- Two belt drives in a robot arm are tightened by sliding the motor's plate. This part is the fixed abutment that a jack screw pulls against; the same part serves both drives.
- Datum: the seat, midway between two M4 threads 18 mm apart.
- The motor plate has an upright tab, 16 mm wide, whose near face is 9 mm from the line of the threads. An M4 thread in it lies 14 mm above the seat, square to that line.
- The plate moves 1.5 mm either way.
- Belt pull on the jack screw: up to about 200 N, from two strands at 100 N.
- Room: from the tab to 14 mm beyond the line of the threads, 44 mm across, 27 mm high.
- Dry, under a cover. 600 a year.

A plain block, 12 × 30 × 19 mm, is milled from S235 bar and zinc-plated. Every feature is a straight hole from one of two sides.

The jack screw passes through a 4.5 mm hole at 14 mm height. Its head bears on the far face and its thread pulls the tab closer. At 12 mm long the block stops 3 mm short of the tab, twice the 1.5 mm that the plate can still move.

The pull tries to tip the block: 200 N × 14 mm over the 6 mm from the screws to the front edge gives 467 N, or 233 N on each M4. That is light work for them.

Their heads sink into counterbores 8 mm wide and 5 mm deep. The 30 mm width leaves 2.75 mm between each counterbore and the edge of the jack hole, and 2 mm outside.

CAD program (CadQuery, mm):

```python
"""Tension block."""

import cadquery as cq

CLEARANCE = {3: 3.4, 4: 4.5, 5: 5.5, 6: 6.6, 8: 9, 10: 11, 12: 13.5}

JACK_HEIGHT = 14
BLOCK_LENGTH = 12
BLOCK_WIDTH = 30
BLOCK_HEIGHT = 19
BLOCK_PITCH = 18

block = (
    cq.Workplane("XY")
    .box(BLOCK_LENGTH, BLOCK_WIDTH, BLOCK_HEIGHT, centered=(True, True, False))
    .faces(">Z")
    .workplane(origin=(0, 0, BLOCK_HEIGHT))
    .pushPoints([(0, -BLOCK_PITCH / 2), (0, BLOCK_PITCH / 2)])
    .cboreHole(CLEARANCE[4], 8, 5)
    .copyWorkplane(cq.Workplane("YZ", origin=(BLOCK_LENGTH / 2, 0, JACK_HEIGHT)))
    .hole(CLEARANCE[4])
)

result = block
```
